While powered arms raise the camera of a pipe crawler, a second, passive arm on each side keeps it level; this is that arm, and 240 are needed a year. It joins two 8 mm pins 238 mm apart, each with a bought flanged polymer bush (10 mm outside, 5 mm long overall, with a flange 15 x 1 mm on the inner side) and 5.2 mm of room between the pin's shoulder and its end washer. It swings slowly through 63° in sewage and grit, a gas spring crosses it on the inner side about level with the shoulders, and it bears up to 150 N of push or pull when the camera is driven into an obstacle.

A straight, flat bar is enough, as only end loads reach it. It is laser-cut from 304, which stands up to sewage without a coating. The two bush seats are reamed to 10 mm, and the arm is then tumbled to take the edges off.

The thickness is 4 mm: with the bush's 1 mm flange that fills 5 of the 5.2 mm on the pin, and leaves 0.2 mm of end play. Being flat, the arm also stays 1 mm outside the gas spring. It is 17 mm wide with round ends, so the 15 mm flange is fully backed and 3.5 mm of steel stands round each seat.

Buckling sideways is the only real risk in a thin bar: π² × 193,000 × 91 / 238² gives about 3 kN, twenty times the load.

The part in build123d (millimetres):

```python
"""Front link."""

from functools import cache
from math import acos, atan2, degrees, hypot, sin, tan
from build123d import *

LEFT = (1, 0, 0)
REAR = (0, 1, 0)
UP = (0, 0, 1)
CUT = Mode.SUBTRACT
LINK = 238
FRONT_LINK_T = 4
FRONT_LINK_W = 17
BUSH_D = 10


def outline(points):
    """A closed outline. A third number rounds that corner, or chamfers it if it is negative."""
    corners = []
    for before, here, after in zip(points[-1:] + points[:-1], points, points[1:] + points[:1]):
        at, size = Vector(*here[:2]), here[2] if len(here) > 2 else 0
        a, b = (Vector(*before[:2]) - at).normalized(), (Vector(*after[:2]) - at).normalized()
        half = acos(max(-1, min(1, a.dot(b)))) / 2
        leg = size / tan(half) if size > 0 else -size
        crest = at + (a + b).normalized() * (size / sin(half) - size) if size > 0 else None
        corners.append((at + a * leg, crest, at + b * leg))
    edges = []
    for (start, crest, end), (following, _, _) in zip(corners, corners[1:] + corners[:1]):
        if crest is not None:
            edges.append(Edge.make_three_point_arc(start, crest, end))
        elif (end - start).length > 1e-6:
            edges.append(Edge.make_line(start, end))
        if (following - end).length > 1e-6:
            edges.append(Edge.make_line(end, following))
    face = Face(Wire(edges))
    return face if face.normal_at().Z > 0 else -face


def slot(a, b, width):
    with BuildSketch() as sketch:
        with Locations(((a[0] + b[0]) / 2, (a[1] + b[1]) / 2)):
            SlotCenterToCenter(hypot(b[0] - a[0], b[1] - a[1]), width, rotation=degrees(atan2(b[1] - a[1], b[0] - a[0])))
    return sketch.sketch


def prism(sketch, axis, start, end, mode=Mode.ADD):
    """Extrudes a sketch along x (drawn in y, z), y (in x, z) or z (in x, y)."""
    plane, way = {"x": (Plane.YZ.offset(start), LEFT), "y": (Plane.XZ.offset(-start), REAR), "z": (Plane.XY.offset(start), UP)}[axis]
    extrude(plane * sketch, end - start, dir=way, mode=mode)


def turned(points, mode=Mode.ADD):
    """Revolves a half section of (diameter, z, corner) about z."""
    revolve(Plane.XZ * outline([(d / 2, *rest) for d, *rest in points]), Axis.Z, mode=mode)


def facing(way, *points):
    """Places at these points, with z along the way out of the metal."""
    return [Location(Plane(origin=p, z_dir=way)) for p in points]


def level(z, points, way=UP):
    return facing(way, *[(x, y, z) for x, y in points])


def holes(places, steps):
    """Cuts a hole whose wall runs through these (diameter, depth) points at each place."""
    with BuildPart() as tool:
        turned([(0, -steps[0][1]), *[(d, -depth) for d, depth in steps], *([(0, -steps[-1][1])] if steps[-1][0] else [])])
    with Locations(*places):
        add(tool.part, mode=CUT)


def point(d, depth):
    return [(d, depth), (0, depth + 0.3 * d)]


def drilled(places, d, depth, blind=False, over=0):
    holes(places, [(d, -over), *(point(d, depth) if blind else [(d, depth)])])


def front_link_outline():
    return slot((0, 0), (LINK, 0), FRONT_LINK_W)


@cache
def make_front_link():
    with BuildPart() as link:
        prism(front_link_outline(), "z", 0, FRONT_LINK_T)
        drilled(level(FRONT_LINK_T, [(0, 0), (LINK, 0)]), BUSH_D, FRONT_LINK_T)
    return link.part


result = make_front_link()
```
